- Protects a carbon steel pump shaft from water and carries the rotating half of a 1.25 in (31.75 mm) bellows seal.
- Datum: the shaft's shoulder, 29.4 mm across. Positive is toward the impeller.
- Shaft seat: 25.36 mm across, from 0 to 56 mm.
- A key 4.76 mm wide starts at 51.5 mm, its top 13.3 mm above the axis. It must drive this part.
- The impeller's hub stops against this part at 57 mm. Its 31.9 mm socket starts at 49 mm and holds an O-ring at 52.5 mm.
- The rubber bellows slides on from the impeller end and grips from 40 to 48 mm.
- A 25 x 1.5 mm O-ring seals this part to the shaft.
- End load: 7.9 kN from the impeller screw plus 0.95 kN from water pressure.
- Water up to 105 °C at 12 bar; 1,750 rpm.
- Make 2,000 a year.

Water reaches the outside of this tube but must not get under it, so two O-rings close that path, one behind the other, and the outside stays unbroken.

- **Length:** 57 mm. It stands 1 mm past the shaft's seat, so the impeller clamps the sleeve and not the shaft's step.
- **Wall:** 31.75 mm outside on a 25.4 mm bore. The smallest bearing area is at the shoulder, about 123 mm², which sees at most 8,850/123 = 72 MPa.
- **Inner groove:** 27.7 mm across. It squeezes the O-ring by 22% and leaves 2 mm of wall.
- **Key notch:** 6 mm long and cut only from inside. The hub's O-ring seals on the surface over it, where 1.6 mm of metal remains; at the very end it is 1 mm.
- **Impeller end:** a 2 mm ramp lets the bellows and the hub's O-ring slide on without being cut.

Stainless 316 keeps the sealing surface free of rust. The seal surface and bore are turned in one chucking from tube, so that they run true; the notch is milled.

The model, in CadQuery:

```python
"""Sleeve."""

import cadquery as cq

BREAK = 0.6  # chamfer of machined edges
NOSE_X = 4
SLEEVE_D, SLEEVE_END_X, SLEEVE_RING_X, SLEEVE_GROOVE, SLEEVE_RAMP = 31.75, -32, -46, (27.7, 2.15), 2
FACE_X = -105
SHOULDER_X = FACE_X + 16
SLEEVE_SEAT_D = 25.4
KEY_W, KEY_L, KEY_FLOOR = 4.76, 41.3, 8.5
KEY_X = NOSE_X - 0.2 - KEY_L
NOTCH_X, NOTCH_W, NOTCH_TOP, NOTCH_R = KEY_X - 0.5, KEY_W + 0.5, KEY_FLOOR + KEY_W + 1, 1.5  # in the sleeve

bore, out, (groove, wide) = SLEEVE_SEAT_D / 2, SLEEVE_D / 2, SLEEVE_GROOVE
sleeve = (
    cq.Workplane("XY", origin=(-SHOULDER_X, 0, 0))
    .polyline([
        (SHOULDER_X, bore + BREAK),
        (SHOULDER_X, out - 0.4),
        (SHOULDER_X + 0.4, out),
        (SLEEVE_END_X - SLEEVE_RAMP, out),
        (SLEEVE_END_X, out - BREAK),
        (SLEEVE_END_X, bore),
        (SHOULDER_X + BREAK, bore),
    ])
    .close()
    .revolve(360, (0, 0, 0), (1, 0, 0))
)

# O-ring groove
ring_groove = (
    cq.Workplane("YZ", origin=(SLEEVE_RING_X - SHOULDER_X - wide / 2, 0, 0))
    .circle(groove / 2)
    .extrude(wide)
)

# notch for the key's end
notch = (
    cq.Workplane("YZ", origin=(NOTCH_X - SHOULDER_X, 0, 0))
    .center(0, NOTCH_TOP / 2)
    .rect(NOTCH_W, NOTCH_TOP)
    .extrude(KEY_L)
    .edges("|X")
    .fillet(NOTCH_R)
)

result = sleeve.cut(ring_groove).cut(notch)
```
